- Purpose: backs two M8 bolts that push a worm box along its seat, to set the mesh of a gear pair.
- Datum: the seat's plane, at the middle of the steel deck's end. The deck is 96 mm wide there, from 13 mm below the seat to 2 mm above it.
- The box's edge faces the deck's end from 25 mm away. It can be pushed on from 1 to 14 mm above the seat, but has 7 mm holes 48 mm to each side of the middle.
- Travel: 1 mm each way, without the box twisting.
- The bolts are 45 mm long. A nut 4 mm thick and 13 mm across flats locks each one, drawn on the bar's face toward the box.
- A fitter's spanner can put 5 kN on each bolt; the gear teeth push back with only 0.6 kN.
- One per lifter, 60 a year.

Two bolts pushing 10 kN together, close above the deck, want a short stiff wall. A laser-cut S355 plate, 96 x 33 x 10 mm, is welded across the deck's end. It starts level with the deck's underside and rises 20 mm above the seat. The bolts push it away from the deck, so the weld must hold it: with the deck's lower edge as the pivot, a fillet of throat 3 mm along the deck's top carries 10,000 x 23 / 15 = 15,300 N, or 15,300 / (96 x 3) = 53 MPa.

The bolts sit 10 mm above the seat, inside the box's 13 mm edge and only 8 mm above the deck's top. That short lever keeps bending at 10,000 x 8 / 1,600 = 50 MPa.

They stand 64 mm apart: wide enough to steer the box straight, and clear of the holes in its edge. The 10 mm thickness gives an M8 thread 1.25 diameters of hold, so the threads are tapped straight into the plate. The corners are rounded to 2 mm.

The lock nuts go on the bar's outer face. On the face toward the box their corners would come within 0.5 mm of the deck's top, where the fillet stands 4.2 mm high, so they couldn't lie flat. Outside, the bolts' heads leave 45 - 25 - 10 = 10 mm for the 4 mm nuts, and still 9 mm once the box is pushed 1 mm along. Each nut is run on to its bolt before the bolt goes into the bar, and the assembly drawing is to show it there. The bolts themselves pass 8 - 4 = 4 mm above the deck's top, so the fillet reaches 0.2 mm into their holes: these must be drilled and tapped after welding, which trims it.

The part in FreeCAD (millimetres):

```python
"""Jacking bar. It stands across the deck's end; the origin is level with the worm box's seat, y points up and z away from the box."""

import FreeCAD as App
import Part
from FreeCAD import Vector

DECK_W = 96
DECK_FACED = 13
STOP_T = 10
STOP_H = 20
STOP_BOLTS = 64
STOP_BOLT_Z = 10

part = Part.makeBox(DECK_W, DECK_FACED + STOP_H, STOP_T, Vector(-DECK_W / 2, -DECK_FACED, 0))
corners = [e for e in part.Edges if e.BoundBox.ZLength > STOP_T / 2]
part = part.makeFillet(2, corners)

for x in (-STOP_BOLTS / 2, STOP_BOLTS / 2):
    # M8, drilled and tapped after welding; the lock nuts go on the outer face, clear of the weld
    part = part.cut(Part.makeCylinder(8 / 2, STOP_T + 2, Vector(x, STOP_BOLT_Z, -1)))

result = part
Part.show(result)
```
